A robot's front cover floats and presses a rubber safety switch when it touches someone. Something must hold that switch up from the chassis.

- The switch is self-adhesive, 100 wide, 25 high and 26.4 deep. Its middle sits 28 above the bottom plate.
- The cover's inner wall is 238.1 ahead of the drive axle at that height, and should press the switch by 0.3.
- The bottom plate ends 232 ahead. It has two M4 threads, 160 apart and 225 ahead.
- Charging parts and a junction box stand behind, so nothing may reach back past 205.
- A push of 150 N arrives through the switch.
- The screws should be reachable with the switch in place.
- One per robot, 24 a year.

The switch needs a flat upright face 212 mm ahead of the axle: 238.1 + 0.3 − 26.4. An angle with one bend gives it. I cut it from 2 mm galvanised sheet, which needs no further coat indoors.

The foot points forward, under the switch, because other parts take the room behind. At 22 mm it ends flush with the plate's edge and covers both threads. The upright is 45 high. The switch's back runs from 15.5 to 40.5, so all of its adhesive lies on flat metal, clear of the bend.

Width is 200. That puts the screws 80 from the middle, outside the switch's 50, and a straight key reaches them from above.

The push, spread over the switch, bends the upright at its root. Only two screws hold the foot down, so I count about 30 mm of width at each: 150 × 26 / (2 × 30 × 2² / 6) = 98 MPa. This steel yields at 140 MPa or more, so it holds.

The model, in build123d:

```python
"""Bumper rail. y runs forward from the upright's back, which stands 210 mm ahead of the drive axle; z runs up from the top of the bottom plate."""

from build123d import *

def both(x, y):
    return [(x, y), (-x, y)]


CLEAR = {3: 3.4, 4: 4.5, 5: 5.5, 6: 6.6, 8: 9.0}
BRACKET_T = 2
RAIL_W = 200
RAIL_FOOT = 22
RAIL_SCREWS = both(80, 15)
BUMPER_H = 45
ON = (Align.CENTER, Align.CENTER, Align.MIN)
CUT = Mode.SUBTRACT


def rod(d, z0, z1, at=((0, 0),), mode=Mode.ADD):
    with Locations(*[(x, y, z0) for x, y in at]):
        Cylinder(d / 2, z1 - z0, align=ON, mode=mode)


def bent(plane, line, t):
    """The section of a sheet that lies to the left of line, with a bend at each corner."""
    points = [Vector(p) for p in line]
    normals = [Vector(a.Y - b.Y, b.X - a.X).normalized() for a, b in zip(points, points[1:])]
    inside = [p + (m + n) * (t / (1 + m.dot(n))) for p, m, n in zip(points, normals[:1] + normals, normals + normals[-1:])]
    with BuildSketch(plane) as section:
        Polygon(*points, *inside[::-1], align=None)
        for outer, inner in zip(points[1:-1], inside[1:-1]):
            fillet(section.vertices().sort_by_distance(outer)[0], 2 * t)
            fillet(section.vertices().sort_by_distance(inner)[0], t)
    return section.sketch


def angle(w, foot, leg):
    extrude(bent(Plane.YZ, [(0, leg), (0, 0), (foot, 0)], BRACKET_T), amount=w / 2, both=True)


height = BUMPER_H

with BuildPart() as rail:
    angle(RAIL_W, RAIL_FOOT, height)
    rod(CLEAR[4], 0, BRACKET_T, RAIL_SCREWS, CUT)

result = rail.part
```
